A cable conduit enters the side of a robot's elbow, and the opening needs a cover against spatter and knocks. Sealing is done further in, so the cover needn't be tight.

The housing has a flat vertical face. Measure from the lower rear corner of the covered field, forward and up. The opening spans 42 to 102 forward and 22 to 128 up; it is six-sided, with rounded corners at (64, 22), (102, 32), (102, 94), (70, 128), (42, 128) and (42, 52). M4 threads are at (28, 130), (92, 121), (96, 21), (52, 10) and (10, 76). The conduit, 28 mm thick, comes in past the corner at (6, 2) and rises forward at 45°, its axis 15.5 mm off the face. A clip 31 mm across holds it at (36, 32). From there the harness bends into the opening and needs about 35 mm of depth.

The elbow swings fast and may brush fixtures. 3,000 a year.

The shape is a deep shell with a slanted mouth, made 3,000 times a year. That suits a permanent mould: A356, gravity die-cast, then faced at the rim, drilled and painted.

The shell covers a field of 114 by 146 mm and stands 42 mm off the face. With a 4 mm wall that leaves 38 mm inside for the harness. Sides draft by 3° and the outer edge is rounded to 18 mm, so that the cover glances off a fixture.

At the lower rear corner a spout follows the conduit at 45°. Its passage is 33 mm wide at the rim and narrows with the draft, which leaves the conduit about 1.6 mm on each side. That doesn't keep it off the mouth: the conduit flexes as the elbow swings, and about 28 mm from the clip any bend tighter than a radius of 245 mm (28² / (2 × 1.6)) lays it on the mouth's inner edge, which would chafe it through if it were sharp. So this edge is rounded to 3 mm. The spout's end is cut flat for this, as on its rounded corners the 5.5 mm wall would run out too thin for the radius.

Five lugs grow from the wall inside. The screws sit deep in them and clamp 23 mm, so M4 × 30 screws do and their heads lie below the surface.

CAD program (CadQuery, mm):

```python
"""Elbow cover. x points forward and z up. The corner that the brief measures from is at x = 82, z = 120;
the housing's face is at y = -150, and the cover stands off it toward -y."""

import math
import cadquery as cq

STOCK, COVER_STOCK = 3, 1.5  # on cast faces that are machined
CLEARANCE = {4: 4.5}
COUNTERBORE = {4: 8}


def polar(radius, degrees, centre=(0, 0)):
    return centre[0] + radius * math.cos(math.radians(degrees)), centre[1] + radius * math.sin(math.radians(degrees))


def turned_to(centre, degrees, along, across):
    return polar(across, degrees + 90, polar(along, degrees, centre))


def slanted(centre, degrees, half, start, end, radius):
    corners = [(start, -half), (end, -half), (end, half), (start, half)]
    return [(*turned_to(centre, degrees, s, t), radius) for s, t in corners]


def outline(plane, corners):
    """A closed wire through corners (u, v, radius)."""
    path = cq.Workplane(plane)
    for i, (u, v, radius) in enumerate(corners):
        p = cq.Vector(u, v)
        a = (cq.Vector(*corners[i - 1][:2]) - p).normalized()
        b = (cq.Vector(*corners[(i + 1) % len(corners)][:2]) - p).normalized()
        half = a.getAngle(b) / 2
        start = p + a * (radius / math.tan(half))
        path = path.lineTo(start.x, start.y) if i else path.moveTo(start.x, start.y)
        if radius:
            middle = p + (a + b).normalized() * (radius / math.sin(half) - radius)
            end = p + b * (radius / math.tan(half))
            path = path.threePointArc((middle.x, middle.y), (end.x, end.y))
    return path.close()


def prism(corners, start, end, draft=0, edge=0, inset=0):
    """An outline (x, z, radius) drawn at y = start and extruded to y = end, narrowing by draft, with its far edge rounded."""
    side = 1 if end < start else -1
    plane = cq.Plane(origin=(0, start, 0), xDir=(1, 0, 0), normal=(0, -side, 0))
    sketch = outline(plane, [(x, side * z, radius) for x, z, radius in corners][::side])
    if inset:
        sketch = sketch.offset2D(-inset)
    part = sketch.extrude(abs(end - start), taper=draft)
    if edge:
        part = part.faces("<Y" if side > 0 else ">Y").edges().fillet(edge)
    return part


CLIP_BAND = 1.5
CONDUIT_D = 28
HOUSING_SIDE = -150
SIDE_COVER = [(82, 120, 22), (196, 120, 46), (196, 266, 50), (82, 258, 22)]
SIDE_COVER_H, SIDE_COVER_WALL = 42, 4
SIDE_COVER_LUGS = {(110, 250): 94, (174, 241): 45, (178, 141): 318, (134, 130): 270, (92, 196): 180}  # with the way to the wall
SPOUT = cq.Vector(88, HOUSING_SIDE - CLIP_BAND - CONDUIT_D / 2, 122)
SCREW_SIZE, SCREW_GRIP, SCREW_SINK = 4, 23, 22  # grip: what they clamp; sink: height of the counterbore

rim, crown = HOUSING_SIDE + COVER_STOCK, HOUSING_SIDE - SIDE_COVER_H
mouth = (SPOUT.x, SPOUT.z)


def elbow_cover_room():
    room = prism(SIDE_COVER, rim, crown + SIDE_COVER_WALL, 3, 14, inset=SIDE_COVER_WALL)
    for spot, degrees in SIDE_COVER_LUGS.items():
        room = room.cut(prism(slanted(spot, degrees, 7, -7, 20, 6.5), crown, rim, 2))
    return room.union(prism(slanted(mouth, 45, CONDUIT_D / 2 + 2.5, -30, 44, 14), rim, SPOUT.y - CONDUIT_D / 2 - 2, 3, 12))


def elbow_cover_form():
    form = (
        prism(SIDE_COVER, rim, crown, 3, 18)
        .union(prism(slanted(mouth, 45, CONDUIT_D / 2 + 8, -6, 50, 14), rim, crown + 4, 3, 11))
        .cut(prism(slanted(mouth, 45, 30, -30, 4.5, 0), crown, rim, 3))  # the spout's flat end
        .cut(elbow_cover_room())
    )
    # the conduit bends onto the inner edge of the mouth; seen from there, z runs along the conduit
    seen = cq.Plane(origin=SPOUT, xDir=(0, 1, 0), normal=(1, 0, 1))

    def at_mouth(edge):
        p = seen.toLocalCoords(edge.positionAt(0.5))
        return p.z < 5 and math.hypot(p.x, p.y) < CONDUIT_D / 2 + 4

    return form.edges().filter(at_mouth).fillet(3)


# Rim
cover = elbow_cover_form().cut(
    cq.Workplane("XY").box(144, STOCK, 188, centered=False).translate((60, HOUSING_SIDE, 92))
)

# Elbow cover screws
result = (
    cover.copyWorkplane(cq.Workplane("XZ", origin=(0, HOUSING_SIDE - SCREW_GRIP - SCREW_SINK, 0)))
    .pushPoints(list(SIDE_COVER_LUGS))
    .cboreHole(CLEARANCE[SCREW_SIZE], COUNTERBORE[SCREW_SIZE], SCREW_SINK)
)
```
